This is the upper half of a clamp that stops a line laser module from rolling or sliding once its line has been set upright. Measured from the middle of the laser's axis, which runs along y, the module is 16 mm in diameter, and the lower half ends in a flat face at z = 0, 30 mm wide and 45 mm long, with M3 threads at x = ±11, y = ±15 that are good down to z = -15. One is wanted each year; it works indoors, and the module's thin barrel must be gripped evenly along its length.

A clamp grips only if its halves don't meet first. So the cap's lower face stops 0.6 mm above the flat of the lower half, while its bore stays centred on the laser's axis. All of the screws' force then goes into the module.

I mill it from 6061 flat bar to the lower half's 30 × 45 mm, so it presses along the same length. It is 14.4 mm high, which leaves 7 mm of metal over the barrel and keeps the roof stiff between the screws.

The four holes are 3.4 mm clearance holes. They pass the bore with 1.3 mm of metal between, which is thin but only carries compression. M3 × 20 screws from the top reach 5 mm into the lower half. A shallow flute runs along each side.

The part in CadQuery (millimetres):

```python
"""Laser cap. Here z = 0 is its lower face, 0.6 above the laser's axis."""

import cadquery as cq

CLEAR = {3: 3.4, 4: 4.5, 5: 5.5}  # clearance holes
LASER_D = 16
CLAMP_L = 45
CLAMP_W = 30
CLAMP_H = 15
CLAMP_GAP = 0.6
CLAMP_PITCH = (22, 30)
FLUTE_R, FLUTE_DEEP, FLUTE_Z = 3, 1, (5, 8)  # heights: in the lower half from its underside, in the cap from the laser's axis
CLAMP_HOLES = [(i * CLAMP_PITCH[0] / 2, j * CLAMP_PITCH[1] / 2) for i in (-1, 1) for j in (-1, 1)]


def clamp_half(height, axis_z, flute_z):
    """One half of the laser clamp."""
    laser = cq.Workplane("XZ", origin=(0, 0, axis_z)).circle(LASER_D / 2).extrude(CLAMP_L, both=True)
    flutes = (
        cq.Workplane("XZ")
        .pushPoints([(side * (CLAMP_W / 2 + FLUTE_R - FLUTE_DEEP), flute_z) for side in (-1, 1)])
        .circle(FLUTE_R)
        .extrude(CLAMP_L, both=True)
    )
    return (
        cq.Workplane("XY")
        .box(CLAMP_W, CLAMP_L, height, centered=(True, True, False))
        .cut(laser)
        .cut(flutes)
    )


cap = (
    clamp_half(CLAMP_H - CLAMP_GAP, -CLAMP_GAP, FLUTE_Z[1] - CLAMP_GAP)
    .pushPoints(CLAMP_HOLES)
    .circle(CLEAR[3] / 2)
    .cutThruAll()
)

result = cap
```
